Please design the inlet nozzle of a steam safety valve. It joins the valve to the boiler and carries the seat. Heights are from its inlet end.

- Boiler: R 1/2 male taper thread, 17.5 mm long, tightened with a spanner.
- Body: underside at 34 mm, with an M24 × 1.5 female thread 10.5 mm deep. The joint must seal against outlet pressure, up to 5 bar.
- Adjusting ring: M18 × 1 female thread, 7.5 mm high. Its underside travels from 48 mm, where the nozzle must stop it, to 50.5 mm.
- Disc: flat lapped face at 60 mm, sealing on a mean circle of 13.5 mm. A lip round it widens from 17.5 mm at 60 mm to 20.5 mm at 58 mm; stay clear of it.

The flow needs at least 106 mm². Inlet pressure is up to 15 bar, with steam to 200 °C. The spring presses the disc down with 143 N. We need 2,000 a year.

Seat, ring thread and body thread must share one axis, so I turn them in one chucking from brass hexagon bar, 28.575 mm across flats. The hexagon left between 17.5 and 34 mm takes the spanner.

The throat is 12.5 mm, or 123 mm², with a 60° entry that opens to 15 mm. The seat runs from 12.5 to 14.5 mm, which puts the mean circle at 13.5 mm, and is lapped. Below it the outside widens as a cone to the M18 thread, clear of the disc's lip.

A turned shoulder at 34 mm seals on the body, metal on metal, with a 2.5 mm relief so that the thread doesn't hold it off. A step to 22 mm diameter at 48 mm stops the ring. The thinnest wall is the seat's 1 mm rim: 1.5 × 12.5 / (2 × 1) = 9.4 MPa at 15 bar, which is little for brass.

The part in CadQuery (millimetres):

```python
"""Nozzle. Its turned shoulder seals against the body, metal on metal; that joint sees back pressure only."""

import cadquery as cq

INLET = (20.955, 1.814)  # ISO 7 R 1/2, taper 1:16
NOZZLE_THREAD = (24, 1.5)
RING_THREAD = (18, 1)
BODY_Z = 34
RING_STOP_Z = 48
RING_Z = 49.5
SEAT_Z = 60
INLET_L, GAUGE_L, NOZZLE_AF, NOZZLE_D = 17.5, 8.2, 28.575, 31.5  # 1 1/8 inch hexagon bar
THROAT_D, SEAT_D, ENTRY_D, ENTRY_ANGLE, THREAD_RELIEF = 12.5, 14.5, 15, 60, 2.5
FLOOR_Z = 10.5


def root(thread):
    """The diameter of a male thread's relief, and of the chamfer that starts it."""
    return round(thread[0] - 1.35 * thread[1], 1)


def inlet_d(z):
    return INLET[0] + (z - GAUGE_L) / 16


def section(*corners):
    """Half the section of a round piece, from (diameter, z) corners, closed along the axis."""
    path = [(0, corners[0][1]), *corners, (0, corners[-1][1])]
    return cq.Workplane("XZ").polyline([(d / 2, z) for d, z in path]).close()


def flats(across, sides, z, height):
    """What lies outside spanner flats."""
    return (
        cq.Workplane("XY", origin=(0, 0, z))
        .circle(across)
        .polygon(sides, across, circumscribed=True)
        .extrude(height)
        .rotate((0, 0, 0), (0, 0, 1), 180 / sides)
    )


NOZZLE_LOWER = [(inlet_d(0) - 2.6, 0), (inlet_d(1.3), 1.3), (inlet_d(INLET_L), INLET_L), (NOZZLE_AF, INLET_L), (NOZZLE_D, INLET_L + 0.8)]
NOZZLE_UPPER = [  # above the hexagon
    (NOZZLE_D, BODY_Z - 1.2), (NOZZLE_AF - 0.6, BODY_Z - 0.4), (NOZZLE_AF - 0.6, BODY_Z),
    (root(NOZZLE_THREAD), BODY_Z), (root(NOZZLE_THREAD), BODY_Z + THREAD_RELIEF), (NOZZLE_THREAD[0], BODY_Z + THREAD_RELIEF),
    (NOZZLE_THREAD[0], BODY_Z + FLOOR_Z - 1), (root(NOZZLE_THREAD), BODY_Z + FLOOR_Z), (root(NOZZLE_THREAD), RING_STOP_Z),
    (root(RING_THREAD), RING_STOP_Z), (root(RING_THREAD), RING_Z), (RING_THREAD[0], RING_Z),
    (RING_THREAD[0], SEAT_Z - 2.5), (SEAT_D, SEAT_Z - 0.75), (SEAT_D, SEAT_Z)]

nozzle = (
    section(*NOZZLE_LOWER, *NOZZLE_UPPER)
    .revolve(360, (0, 0, 0), (0, 1, 0))
    .cut(flats(NOZZLE_AF, 6, INLET_L, BODY_Z - INLET_L))
    .faces("<Z")
    .workplane(origin=(0, 0, 0))
    .cskHole(THROAT_D, ENTRY_D, ENTRY_ANGLE)  # converging entry
)

result = nozzle
```
